Guides a carriage sideways along one edge of its rail, and sets the height of the channel in which that edge runs.

- Datum: rail centreline and carriage centre.
- Rail: plywood, 6 mm nominal but varying from sheet to sheet. With its 0.2 mm tape, folded round it and over both faces, the edge lies 20.2 mm out.
- Glide tape, 0.2 mm thick, is folded round this piece's inner edge.
- Running play: 0.1 mm a side, to be set with a feeler at assembly.
- Two M4 screws pass through, 30 mm out and 17.5 mm either side of centre. A platform lies above and a retaining plate below, both 50 mm long and ending 35 mm out.
- A plastic shim lies between this piece and the retaining plate: 0.2 mm nominal, chosen at assembly from none to 0.5 for 0.1 mm of play in height where the rail is thickest.
- The channel must keep its play in height whichever sheet the rail came from.
- Side load: up to 50 N at one end when a hand pushes the carriage against its stop.
- One each side, 40 a year, indoors.

The channel's height must follow the rail's thickness. This piece is therefore cut from the same 6 mm plywood sheet as the rail, so that both vary nearly together. That alone leaves no play: the taped rail is 6 + 2 × 0.2 = 6.4 mm thick, and so is this piece with its own tape. The shim gives the play, 0.2 mm nominally, and choosing it at assembly also takes up what thickness varies within the sheet.

Its inner edge lies 20.5 mm out: the taped rail at 20.2, then 0.1 of play and 0.2 of its own tape. The outer edge is flush with the plates at 35, so the strip is 14.5 mm wide. It is 50 mm long like its neighbours, which gives the longest guide and the smallest end loads.

The screw holes are 4.5 mm, not a close fit. They let the strip move about 0.25 mm either way while it is pushed against the feeler, and the tightened screws then hold it by friction. All holes can therefore be cut by the laser with the outline. The 50 N side load is small for two M4 screws.

CAD program (CadQuery, mm):

```python
"""Spacer. Runs beside the flange and guides the carriage sideways.

The origin lies on the underside, midway between the screw holes and so 30 mm out from the rail's centreline; +X points outward.
"""

import cadquery as cq

PLY = 6
M4_HOLE = 4.5
FLANGE_WIDTH = 40
RAIL_TAPE = 0.2
SPACER_TAPE = 0.2
SIDE_PLAY = 0.1  # set on the rail with a feeler: the screw holes let each spacer shift by 0.3
CARRIAGE_WIDTH = 70
CARRIAGE_LENGTH = 50
SCREWS_ACROSS = 60
SCREWS_ALONG = 35
SPACER_INSIDE = FLANGE_WIDTH / 2 + RAIL_TAPE + SIDE_PLAY + SPACER_TAPE
SPACER_WIDTH = CARRIAGE_WIDTH / 2 - SPACER_INSIDE
SCREW_INSET = (CARRIAGE_WIDTH - SCREWS_ACROSS) / 2
width = SPACER_WIDTH
hole = M4_HOLE

strip = (
    cq.Workplane("XY")
    .center(SCREW_INSET - width / 2, 0)
    .rect(width, CARRIAGE_LENGTH)
    .extrude(PLY)
)
holes = (
    cq.Workplane("XY")
    .pushPoints([(0, -SCREWS_ALONG / 2), (0, SCREWS_ALONG / 2)])
    .circle(hole / 2)
    .extrude(PLY)
)

result = strip.cut(holes)
```
